- Bolts a traction motor with its brake and reducer, 66 kg together, into the frame of a drive unit.
- Datum: the motor's axis, seen from the front; "left" is the vehicle's left.
- Reducer: a flange of 284 x 220 mm on the front face, with M10 threads at 125 right and 90 down, 125 right and 90 up, 125 left and 90 up, 125 left and 12 down. It must shift 2 mm each way to line up with the axle. Its screws come from behind, on hardened washers 28 mm wide and 4 mm thick.
- Motor: a 200 mm square flange, with corners of 22 mm radius, that meets the reducer from behind, through this part.
- Frame, all behind: two 40 mm square tubes, centred 50 mm down, which end 115 mm left and 255 mm right. A third crosses 268 mm up.
- Torque: 476 N m about the axis at the motor's peak, and 540 N m when its brake holds (60 N m through the 9:1 reducer).
- Covered, but damp. 50 a year.

Three frame tubes surround the motor at uneven distances, and a flat plate reaches all of them in one piece. It is 8 mm S355, laser-cut, welded to the tubes' front faces and powder coated. Its outline follows the supports: a 140 mm wide head on the upper tube, and an arm to the farther one on the right. It overlaps each side tube by 35 mm.

The motor bolts straight to the reducer, so the plate needs a window. At 206 mm square it leaves 3 mm beside the motor's flange and 2.6 mm at its corners, which covers the 2 mm shift and 0.6 mm more.

The same shift sets the screw holes at 14 mm for M10, and the wide washers span them, as a 16 mm head could not. The reducer is lined up with the axle first and then clamped, and friction under four screws holds the 540 N m: at a coefficient of 0.15 that takes 6.1 kN a screw, and an M10 of class 8.8 gives about 25 kN. Powder coat would creep under that load and slacken the screws, so it must be masked off where the reducer and the washers bear, and 2 mm beyond for the shift. The rim left bare is painted after clamping, against the damp. The shift avoids machining the plate after welding.

Corners have a 12 mm radius. Two 80 mm holes stand above and to the right of the window.

The model, in build123d:

```python
"""Drive plate. Carries the reducer; the motor's flange reaches the reducer through its window."""

from build123d import *

PLATE = 8
MOD_TOP = 850
MOTOR_Y = 70
MOTOR_Z = 560
MOTOR_SQUARE = 200
REDUCER_FLANGE = (284, 220, 20)
REDUCER_HOLE = 14
REDUCER_BOLTS = ((-125, -90), (-125, 90), (125, 90), (125, -12))  # the last lies above the reducer's gear case and the left side tube
DRIVE_PLATE_HALF = 220

left, right, top = DRIVE_PLATE_HALF - MOTOR_Y, -DRIVE_PLATE_HALF - MOTOR_Y, MOD_TOP - 14 - MOTOR_Z
edge, window = REDUCER_FLANGE[1] / 2 + 18, MOTOR_SQUARE + REDUCER_HOLE - 8
with BuildPart() as plate:
    with BuildSketch() as outline:
        Polygon((right, -80), (-left, -edge), (left, -edge), (left, edge), (70, top), (-70, top), (right, -20), align=None)
        fillet(outline.vertices(), 12)
        RectangleRounded(window, window, 26, mode=Mode.SUBTRACT)
        with Locations(*REDUCER_BOLTS):
            Circle(REDUCER_HOLE / 2, mode=Mode.SUBTRACT)
        with Locations((0, 185), (-185, -10)):
            Circle(40, mode=Mode.SUBTRACT)
    extrude(amount=PLATE)

result = plate.part
```
